Design the bracket that keeps the left side of a 2U enclosure in its rack. Rails carry the weight; this part must hold when somebody tugs the box forward with 150 N, all of it on this side.

Measure x outwards from the box's middle, y back from its front edge, z up from its underside. The box's side wall is at x 218, with M4 threads at y 20, z 10.1, 38.5 and 66.9. The rack screw, M5 or M6, is at x 232.55, z 21.8. The bracket's front face is at y 0 and may reach x 241.3 and a height of 88.1. Behind it, everything including screw heads must stay within x 225 to pass the post.

A plastic cover sits on the front face. Two 2.9 mm countersunk screws hold it from behind at x 230, z 38 and 80, and their heads may not hold the bracket off the post. The part is seen from the front. 4,000 a year.

The tug bends the plate between the rack screw and the side wall. From the screw to the leg's outer face is 12.55 mm, and the load spreads over a strip about 25 mm wide. In 2 mm steel that gives 150 x 12.55 / (25.1 x 2² / 6) = 113 MPa, under DC01's yield of at least 140. In 1.5 mm it would be 200 MPa, so 2 mm it is.

The shape is a plain angle, punched and bent once, then powder coated black. The leg lies on the side wall back to y 30, with 4.5 mm holes for the three M4 screws. Its outer face is at x 220, which leaves 5 mm for their heads.

The face reaches x 241 and is 88 mm high, with 2 mm chamfers on the outer corners. The rack hole is 6.5 mm, to pass M6. The cover's screw holes are countersunk from the rear, so the heads lie flush against the post.

CAD program (OpenSCAD, mm):

```openscad
// Left ear. It lies on the negative side of x: the brief's x 218 is -218 here.

$fn = 96;

WIDTH = 436;
HEIGHT = 88;
T = 1;  // shell sheet
THIN = 0.8;  // cage and rear sheet
M4_CLEAR = 4.5;
ROW = 28.4;
FLOAT = 0.3;  // play under the box's drive trays, whose rows set the heights of the leg's screws
ROWS = [for (k = [0:2]) T + THIN + FLOAT + k * ROW];
PANEL = 482;
EAR_T = 2;
EAR_LEG = 30;
RACK_HOLE = [465.1 / 2, 21.8];  // EIA-310: the middle hole of the lower unit
EAR_WIDE = 22;
EAR_X = (PANEL - EAR_WIDE) / 2;
EAR_SCREWS = [for (z = ROWS) [20, z + 8]];
COVER_SCREWS = [38, 80];
SINK_TAPPING = [5.6, 3.2];

leg_in = -WIDTH / 2;  // the leg's face towards the case
leg_out = leg_in - EAR_T;
bend = [leg_out - EAR_T, 2 * EAR_T];  // centre of the bend

CHAMFER = 2;
eps = 0.01;

function arc(c, r, from, to, n = 24) =
    [for (i = [0:n]) let (a = from + (to - from) * i / n) c + r * [cos(a), sin(a)]];

module profile() {
    polygon(concat(
        [[-PANEL / 2, 0]],
        arc(bend, 2 * EAR_T, -90, 0),
        [[leg_in, EAR_LEG], [leg_out, EAR_LEG]],
        arc(bend, EAR_T, 0, -90),
        [[-PANEL / 2, EAR_T]]
    ));
}

// Places a tool on the back of the flange, with its z into the sheet
module on_flange(x, z) {
    translate([x, EAR_T, z]) rotate([90, 0, 0]) children();
}

module hole(d) {
    translate([0, 0, -eps]) cylinder(d = d, h = EAR_T + 2 * eps);
}

// Hole with a 90 degree countersink
module csk_hole(d, sink) {
    hole(d);
    translate([0, 0, -eps])
        cylinder(r1 = sink / 2 + eps, r2 = 0, h = sink / 2 + eps);
}

difference() {
    linear_extrude(HEIGHT) profile();

    // Chamfers on the flange's outer corners
    for (z = [0, HEIGHT])
        translate([-PANEL / 2, 0, z])
            rotate([0, 45, 0])
                cube([CHAMFER * sqrt(2), 2 * EAR_T + 2 * eps, CHAMFER * sqrt(2)], center = true);

    on_flange(-RACK_HOLE[0], RACK_HOLE[1]) hole(6.5);  // for M5 or M6

    for (p = EAR_SCREWS)
        translate([leg_out, p[0], p[1]]) rotate([0, 90, 0]) hole(M4_CLEAR);

    for (z = COVER_SCREWS)
        on_flange(-EAR_X, z) csk_hole(SINK_TAPPING[1], SINK_TAPPING[0]);
}
```
